The chest frame of an underwater robot has an upright at each front corner, where side plate, braces and covers all meet. Heights are from the shoulder axis, positive upward.

- Side plate, against the outer edge: M4 screws at −345, −260, −125, −52 and 38, 6 mm behind the front face
- All other screws lie on one line, 12.5 mm in from the plate
- Two braces: one M5 each from the front, at −69 and −191
- Belly cover: M3 from behind at −24, −36, −100, −112, −146, −158, −222 and −234
- Head cover: M3 from the front at 57 and 72
- A brace may press the upright back with 335 N
- Sea water; 40 a year, left and right together

Every interface is a screw on a straight line, so flat bar does the job: 6061-T6, 25 × 12 mm, sawn to 463 mm and drilled in a jig.

The M3 and M5 threads go right through on the centre line, so covers can be screwed on from either side. The M4 threads are in both long edges, though each rail uses only one. The second row is needless: the M4 threads lie at mid-thickness and all others go right through, so a rail with one row fits the other side when turned half round about its length. Leave out the five M4 threads in one edge before it is made; left and right are still the same piece, with one jig. The M4 threads are 7.2 mm deep, and their drill points stop 3.6 mm from the centre line, clear of the M5 threads.

The lower brace is the worse one, as it lies between side screws 135 mm apart. With 335 N there, the section through the M5 hole sees 335 × 135 / 4 / 480 = 24 MPa.

The model, in CadQuery:

```python
"""Front rail."""

import math
import cadquery as cq

PITCH = {4: 0.7}
DRILL_POINT = 140
FRONT_Y = -84
BAR_W, BAR_T, RAIL_Z = 25, 12, (-381, 82)
SIDE_SCREW_Z = (-345, -260, -125, -52, 38)
COVER_SCREW_Z = (-24, -36, -100, -112, -146, -158, -222, -234)
CROSS_Z = (-69, -191)
FAIRING_SCREW_Z = (57, 72)


def tapped(m, depth):
    """A blind tapped hole into the +x side of the bar, ending in the drill's point."""
    drill_r = (m - PITCH[m]) / 2
    drill_depth = depth + 1.6 * PITCH[m]
    point = drill_r / math.tan(math.radians(DRILL_POINT / 2))
    x = BAR_W / 2
    return (
        cq.Workplane("XY")
        .polyline([
            (x + 0.5, 0),
            (x + 0.5, m / 2),
            (x - depth, m / 2),
            (x - depth, drill_r),
            (x - drill_depth, drill_r),
            (x - drill_depth - point, 0),
        ])
        .close()
        .revolve(360, (0, 0, 0), (1, 0, 0))
    )


front = cq.Workplane("XZ", origin=(0, FRONT_Y, 0))

piece = (
    cq.Workplane("XY", origin=(0, FRONT_Y + BAR_T / 2, RAIL_Z[0]))
    .box(BAR_W, BAR_T, RAIL_Z[1] - RAIL_Z[0], centered=(True, True, False))
    .copyWorkplane(front)
    .pushPoints([(0, z) for z in COVER_SCREW_Z + FAIRING_SCREW_Z])
    .hole(3)
    .copyWorkplane(front)
    .pushPoints([(0, z) for z in CROSS_Z])
    .hole(5)
)

side_hole = tapped(4, 7.2)
for tool in (side_hole, side_hole.mirror("YZ")):
    for z in SIDE_SCREW_Z:
        piece = piece.cut(tool.translate((0, FRONT_Y + BAR_T / 2, z)))

result = piece
```
